This part carries the camera end of a swallowed capsule and ties it to four folding links. It must feel soft, and it works in stomach fluid. Take z = 0 at the links' inner tab ends, with z towards the camera.

- Link tabs: four at 90°, 6 mm wide, z 0 to 4.5, bonded faces 5 mm from the axis. Each has a key 2 mm wide and 0.25 mm high, z 0 to 3.
- Battery, 8 mm across, up to z 0.9; then a magnet, 8 mm across, to z 4.9. Both go in from the camera side and are potted.
- Camera board, 9.6 mm across: back face at z 5.4, to be centred and bonded.
- Two 0.25 mm leads side by side, 4.2 mm from the axis, midway between two tabs, from z 0.9 to the board.
- A flex strip, 2.2 × 0.08 mm, full length under one tab, its outside 4.21 mm from the axis.
- A soft skirt, 9.3 mm outside, is bonded to the end at z = 0.

The magnet pulls with up to 1.5 N. Fifty a year.

Four flat tabs and a round board set the form: an eight-sided block, 10 mm across its 6 mm pads, with a round collar on the camera side. I mould it in TPU of 65 Shore A, which is soft to swallow and bonds to the links with polyurethane resin.

Each pad has a keyway 2.1 mm wide and 0.3 mm deep. It is open at z = 0 and closed at z = 3, so the key's end sets the link's position along the axis.

The collar is 11 mm across. Its socket, 9.7 mm wide and 0.3 mm deep, centres the board, and a 0.15 mm chamfer leads it in. The bore opens from 8.16 to 8.25 mm with 0.5° of draft, so battery and magnet slide in and the core comes out; a lead-in widens its mouth.

The leads run in a groove at a corner of the block, where the wall is thick. The strip's groove lies behind a pad and leaves 0.45 mm under that keyway. This is the thinnest place; behind the other keyways 0.59 mm remains.

CAD program (build123d, mm):

```python
"""Front head. Eight-sided block with four link pads and the camera's collar. The brief's z = 0 lies at z = 8 here; z runs the same way."""

import math
from build123d import *

SKIN = 0.6  # wall of the soft cone below this head, which ends in the skirt
LEAD_IN = 0.2  # at the mouth of each seat
PLAY = 0.1  # of a seat in a soft moulding, on the diameter or width
DRAFT = 0.5  # of the deep bores
LINK_COUNT = 4
LINK_TURN = 45  # the capsule lies on two links
LINK_LENGTH, LINK_WIDTH = 25, 6
PAD_ACROSS = 10
TAB_LENGTH = 4.5
KEY_LENGTH, KEY_WIDTH, KEY_HEIGHT = 3, 2, 0.25  # under each tab; the magnets' pull holds it against the end of its keyway
PAD_START = LINK_LENGTH / 2 - TAB_LENGTH
LINK_ANGLES = [LINK_TURN + k * 360 / LINK_COUNT for k in range(LINK_COUNT)]
MAGNET_D = 8
MAGNET_LENGTH = 4
STRIP_WIDTH = 2.2
STRIP_ANGLE = LINK_ANGLES[-1]
COLLAR_D, CAMERA_Z, SOCKET_DEPTH = 11, 13.4, 0.3
WIRE_WAY_WIDTH, WIRE_WAY_R = 1.4, 4.45
STRIP_WAY_WIDTH = STRIP_WIDTH + 2 * PLAY
STRIP_WAY_R = 4.25
SOLDER_ROOM, INSULATOR_THICK = 0.4, 0.1
BORE_D = MAGNET_D + PLAY
FRONT_MAGNET_Z = CAMERA_Z - SOLDER_ROOM - INSULATOR_THICK - MAGNET_LENGTH
CONE_TIP_D = 4.2
CONE_D = 9.3
CONE_LENGTH = 4.4
CONE_SLOPE = (CONE_D - CONE_TIP_D) / 2 / CONE_LENGTH
CONE_INNER_R = CONE_TIP_D / 2 - SKIN * math.hypot(1, CONE_SLOPE)  # of the wall's inside, run on to the tip
BORE_Z = (BORE_D / 2 - CONE_INNER_R) / CONE_SLOPE
CAMERA_D = 9.6


def taper(length):
    return length * math.tan(math.radians(DRAFT))


def chamber_radius(z):
    return CONE_INNER_R + CONE_SLOPE * z


STANDING = (Align.CENTER, Align.CENTER, Align.MIN)
OUTWARD = (Align.MIN, Align.CENTER, Align.MIN)


def keyway_sections(turn):
    """One keyway in each of a head's four pads"""
    with BuildSketch() as sections:
        with PolarLocations(PAD_ACROSS / 2, LINK_COUNT, turn):
            Rectangle(2 * KEY_HEIGHT + PLAY, KEY_WIDTH + PLAY)
    return sections.sketch


def front_room():
    """The bore for battery and magnet, with a way for the battery's leads at +y and one for the strip behind a pad.
    Below this head it runs on through the skirt into the soft cone; that stretch cuts nothing here"""
    mouth = BORE_D / 2 + taper(CAMERA_Z - BORE_Z)
    with BuildPart() as room:
        with BuildSketch(Plane.XZ) as outline:
            Polygon((0, SKIN), (chamber_radius(SKIN), SKIN), (BORE_D / 2, BORE_Z), (mouth, CAMERA_Z - LEAD_IN), (mouth + LEAD_IN, CAMERA_Z), (0, CAMERA_Z), align=None)
            fillet(outline.vertices().group_by(Axis.Y)[0].sort_by(Axis.X)[-1], SKIN / 2)
        revolve(axis=Axis.Z)
        for angle, radius, width, start in ((90, WIRE_WAY_R, WIRE_WAY_WIDTH, FRONT_MAGNET_Z), (STRIP_ANGLE, STRIP_WAY_R, STRIP_WAY_WIDTH, PAD_START)):
            with Locations(Rot(0, 0, angle) * Pos(0, 0, start)):
                Box(radius, width, CAMERA_Z - start, align=OUTWARD)
    return room.part


with BuildPart() as head:
    with BuildSketch(Plane.XY.offset(PAD_START)):
        Rectangle(PAD_ACROSS, PAD_ACROSS, rotation=LINK_TURN)
        corner_across = (PAD_ACROSS + LINK_WIDTH) / math.sqrt(2)
        Rectangle(corner_across, corner_across, mode=Mode.INTERSECT)
    extrude(amount=TAB_LENGTH)
    extrude(Pos(0, 0, PAD_START) * keyway_sections(LINK_TURN), amount=KEY_LENGTH, mode=Mode.SUBTRACT)
    # Collar, with the socket in which the camera board is bonded
    with BuildSketch(Plane.XY.offset(LINK_LENGTH / 2)):
        Circle(COLLAR_D / 2)
    extrude(amount=CAMERA_Z + SOCKET_DEPTH - LINK_LENGTH / 2)
    with Locations((0, 0, CAMERA_Z)):
        Cylinder((CAMERA_D + PLAY) / 2, SOCKET_DEPTH, align=STANDING, mode=Mode.SUBTRACT)
    chamfer(head.faces().sort_by(Axis.Z)[-1].inner_wires()[0].edges(), SOCKET_DEPTH / 2)
    add(front_room(), mode=Mode.SUBTRACT)

result = head.part
```
